- Holds a robot's cable bundle where it enters and leaves the hollow base joint. Two per robot, 1,600 a year.
- Datum: the mounting face, midway between two M5 threads that stand 16 mm apart across the post.
- The bundle is tied 143 mm above the face. In one place it is 28 mm thick, with its centre 6 mm in front of the thread line. In the other it is 31 mm thick, with its centre 40.5 mm in front.
- The same piece must serve both places, with the bundle lying flat against it under a cable tie.
- In the second place the edge of a 68 mm cable hole lies 27 mm in front of the thread line. Keep clear of it.
- In the first place the rough-cast floor of the base runs along the front of the post, and comes as near as 24.9 mm to the thread line. Keep clear of that too.
- The joint's twisting can pull 100 N at the tie, in any direction.
- Indoors, inside covers; some dust.

One bundle ends 6 + 14 = 20 mm in front of the threads, and the other begins at 40.5 − 15.5 = 25 mm. A 5 mm upright between those two planes serves both, one bundle on each face, and stays 2 mm clear of the cable hole. In the first place, though, with the threads where the brief has them, its front face at 25 mm fouls the base's cast floor by 0.1 mm, before any scatter of the casting. The designer of the connector plate, which carries the two threads there, is therefore asked to move them 3 mm away from the floor. The bundle moves with them, and the gap becomes 24.9 + 3 − 25 = 2.9 mm. The post itself stays the same for both places.

That makes it a plain angle: laser-cut S355, one bend, zinc-plated, with no tooling. The upright is 30 mm wide and ends 156 mm above the mounting face. A waist, 18 mm wide and 10 mm high, is centred at 143 mm and keeps the tie from sliding.

The worst pull is backwards, when the foot tips about its rear edge and bends along the line of its two 5.5 mm holes. There, 100 N × 140 mm acts on 19 × 5²/6 = 79 mm³, which gives about 180 MPa, half of what S355 yields at. The inside bend radius is 8 mm.

CAD program (CadQuery, mm):

```python
"""Cable post. Z = 0 is the mounting face and X points forward; X = 0 is the start of the bend, 12 mm in front of the thread line."""

import cadquery as cq

POST_T = 5
POST_LONG = 143
POST_BEND = 8
POST_HOLES = [(-12, 8), (-12, -8)]


def cable_post(length, radius, foot=22):
    """An angle with a waist for the cable tie"""
    bend = POST_T + radius
    top = bend + length

    angle = (
        cq.Workplane("XZ")
        .moveTo(-foot, 0)
        .lineTo(0, 0)
        .tangentArcPoint((bend, bend), relative=False)
        .lineTo(bend, top)
        .lineTo(radius, top)
        .lineTo(radius, bend)
        .tangentArcPoint((0, POST_T), relative=False)
        .lineTo(-foot, POST_T)
        .close()
        .extrude(15, both=True)
    )
    waist = (
        cq.Workplane("YZ")
        .pushPoints([(-15, top - 13), (15, top - 13)])
        .rect(12, 10)
        .extrude(bend + 1)
    )
    return (
        angle.cut(waist)
        .edges("|X")
        .edges(cq.selectors.BoxSelector((0, -16, top - 19), (bend + 1, 16, top - 7)))
        .fillet(2)
        .edges("|X and >Z")
        .fillet(4)
        .edges("|Z and <X")
        .fillet(2)
        .copyWorkplane(cq.Workplane("XY"))
        .pushPoints(POST_HOLES)
        .circle(5.5 / 2)
        .cutBlind(POST_T)
    )


result = cable_post(POST_LONG, POST_BEND)
```
